This gear turns the 7-tooth hand pinion of a dial gauge, module 0.3 with a profile shift of +0.6, 10.95 mm from its own axis; the ratio must be 66 to 7. Each gauge has two, so 16,000 a year: one turns freely on a 1.79 mm arbor, the other sits tight on a 1.82 mm one, which a hairspring turns to take up the backlash at the hand. The free one is driven by a lug between 2.75 and 3.85 mm from the axis, 30° wide and reaching 0.43 mm into it, which must be able to run back 240° when the gauge is struck. A spring stud with a 1.02 mm spigot is fixed in it 7.5 mm from the axis, and that spring's torque reaches 1.3 N mm. The pinion's teeth are 1.2 mm long. A blow starts and stops the wheel suddenly, so it should be light.

Sixteen thousand flat gears a year call for one blank: brass C260, 0.5 mm thick, blanked with all its openings, reamed to 1.8 mm and hobbed. The same bore runs free on one arbor and is pressed on the other.

The 66 teeth have a profile shift of −0.6, which balances the pinion's +0.6 and keeps the centres at 10.95 mm. The tip diameter is 20.04 mm.

An arc of 270°, from 2.5 to 4.1 mm radius, takes the lug and leaves it 240° to run. The wheel is thicker than the lug's 0.43 mm reach, so the lug stays inside it. In the fixed wheel the arc does no harm.

Four openings between 5.3 and 8.5 mm radius take out weight that would resist sudden spinning. The rim keeps 0.85 mm under the teeth. The spokes are 2.4 mm wide, because one of them holds the 1 mm stud hole with 0.7 mm on either side.

CAD program (CadQuery, mm):

```python
"""Drive wheel. Serves as drive wheel and as take-up wheel."""

from math import acos, cos, degrees, hypot, pi, radians, sin, tan
import cadquery as cq

MODULE = 0.3
PRESSURE_ANGLE, BACKLASH = 20, 0.02  # the teeth of both gears of a pair are thinned by this; the hairspring keeps it from the hand
WHEEL = (66, -0.6, 0)
WHEEL_BORE = 1.8
WHEEL_T = 0.5
CROSSING_R = (5.3, 8.5)
SPOKES = 4
SPOKE_W = 2.4
ARC_R, ARC_ANGLE = (2.5, 4.1), 270
SPIRAL_R = 2.2
SPIRAL_GROWTH = 0.18
HALF_TURNS = 22
TANG_BEND = 0.4
STUD_D = 1.8
STUD_SEAT = 1


def polar(r, angle):
    return r * cos(radians(angle)), r * sin(radians(angle))


def tip_d(gear):
    teeth, shift, topped = gear
    return MODULE * (teeth + 2 + 2 * shift) - topped


def toothed(gear):
    """An involute gear's outline, with a tooth on +x."""
    teeth, shift, _ = gear
    alpha, tip = radians(PRESSURE_ANGLE), tip_d(gear) / 2
    base, root = MODULE * teeth / 2 * cos(alpha), MODULE * (teeth / 2 + shift - 1.25)
    middle = (root + tip) / 2

    def flank(r, side, k):
        roll = acos(min(base / r, 1))
        half = (pi / 2 + 2 * shift * tan(alpha) - BACKLASH / MODULE) / teeth + tan(alpha) - alpha - tan(roll) + roll
        return polar(r, 360 * k / teeth + side * degrees(half))

    outline = cq.Workplane("XY").moveTo(*flank(root, -1, 0))
    for k in range(teeth):
        outline = (
            outline.threePointArc(flank(middle, -1, k), flank(tip, -1, k))
            .threePointArc(flank(tip, 0, k), flank(tip, 1, k))
            .threePointArc(flank(middle, 1, k), flank(root, 1, k))
            .threePointArc(flank(root, 0, k + 0.5), flank(root, -1, k + 1))
        )
    return outline.close()


def sector(radii, angle):
    """A part of a ring, centred on +x."""
    inner, outer = radii
    return (
        cq.Workplane("XY")
        .moveTo(*polar(inner, -angle / 2))
        .threePointArc((inner, 0), polar(inner, angle / 2))
        .lineTo(*polar(outer, angle / 2))
        .threePointArc((outer, 0), polar(outer, -angle / 2))
        .close()
    )


TAIL = (SPIRAL_R + HALF_TURNS * SPIRAL_GROWTH + TANG_BEND + STUD_D / 2, -2 * TANG_BEND)
WHEEL_STUD = (hypot(*TAIL), 0)


def wheel_openings():
    """The crossings between the spokes, and the arc for the lug that drives the free wheel."""
    spokes = (
        cq.Workplane("XY")
        .polarArray(sum(CROSSING_R) / 2, 0, 360, SPOKES)
        .rect(CROSSING_R[0], SPOKE_W)
        .extrude(WHEEL_T)
    )
    crossings = (
        cq.Workplane("XY")
        .circle(CROSSING_R[1])
        .circle(CROSSING_R[0])
        .extrude(WHEEL_T)
        .cut(spokes)
        .edges("|Z")
        .fillet(WHEEL_T / 2)
    )
    arc = sector(ARC_R, ARC_ANGLE).extrude(WHEEL_T).edges("|Z").fillet(WHEEL_T / 2)
    return crossings.union(arc)


wheel = (
    toothed(WHEEL)
    .extrude(WHEEL_T)
    .cut(wheel_openings())
    .faces(">Z")
    .workplane(origin=(0, 0, 0))
    .hole(WHEEL_BORE)
    .pushPoints([WHEEL_STUD])
    .hole(STUD_SEAT)
)

result = wheel
```
